The job here is to hold a long stack of magnets together from the side. The stack stands on a flat aluminium carrier and is 1,928 mm long and 50 mm high. Its side face is nominally 49 mm from the rail's middle, but glue and magnet tolerances move it by up to 0.5 mm either way. The outermost layer is a 3 mm steel strip, which must stay pressed against the magnets.

The carrier has a row of eight M6 threads, 68 mm from the rail's middle and 260 mm apart, centred on the length. Beside the foot of the stack 45 mm is free, under a cover, but not all of it may be filled: 86 mm from the rail's middle the carrier has four 14 mm holes on either side. Through them M8 cap screws with 13 mm heads fasten the rail down, once this piece is on. Little water gets there, and nothing moves. Each rail needs one piece on either side, and a machine has two rails: four a year.

Because the stack's face is not exactly where the drawing puts it, the piece must be pushed up to it first and fixed second. An angle does this: one leg lies against the steel strip, the other is screwed to the carrier.

A stock 30 × 30 × 5 mm angle in 6063 fits the room and is not pulled by the magnets while it is being placed. It is sawn to the stack's 1,928 mm. Its foot ends 79 mm from the rail's middle, just where the carrier's 14 mm holes begin. With the stack 0.5 mm out, the foot covers 0.5 mm of them and leaves 13.5 mm for the 13 mm screw heads. A wider angle would block them.

Eight holes sit 19 mm from the upright face, over the carrier's threads. They are 7.5 mm wide for M6 screws, so the angle can shift 0.75 mm either way, more than the 0.5 mm that the stack needs. They are drilled in a jig. For four pieces a year, stock angle saves any milling.

CAD program (CadQuery, mm):

```python
"""Rail cheek. Drawn along z, about its middle; x runs outward from the stack's face, and y up from the carrier."""

import cadquery as cq

X_MAGNET = (40, 120, 50)
X_MAGNETS = 16
MAGNET_GAP = 0.5
ROW_L = X_MAGNETS * (X_MAGNET[1] + MAGNET_GAP)
ANGLE_W, ANGLE_T, ANGLE_HOLE, ANGLE_SCREW, ANGLE_SCREWS = 30, 5, 7.5, 19, [260 * k - 910 for k in range(8)]  # its holes take up the stack's tolerances

cheek = (
    cq.Workplane("XY")
    .polyline([(0, 0), (ANGLE_W, 0), (ANGLE_W, ANGLE_T), (ANGLE_T, ANGLE_T), (ANGLE_T, ANGLE_W), (0, ANGLE_W)])
    .close()
    .extrude(ROW_L / 2, both=True)
)
holes = (
    cq.Workplane("XZ")
    .pushPoints([(ANGLE_SCREW, z) for z in ANGLE_SCREWS])
    .circle(ANGLE_HOLE / 2)
    .extrude(-ANGLE_T)
)

result = cheek.cut(holes)
```
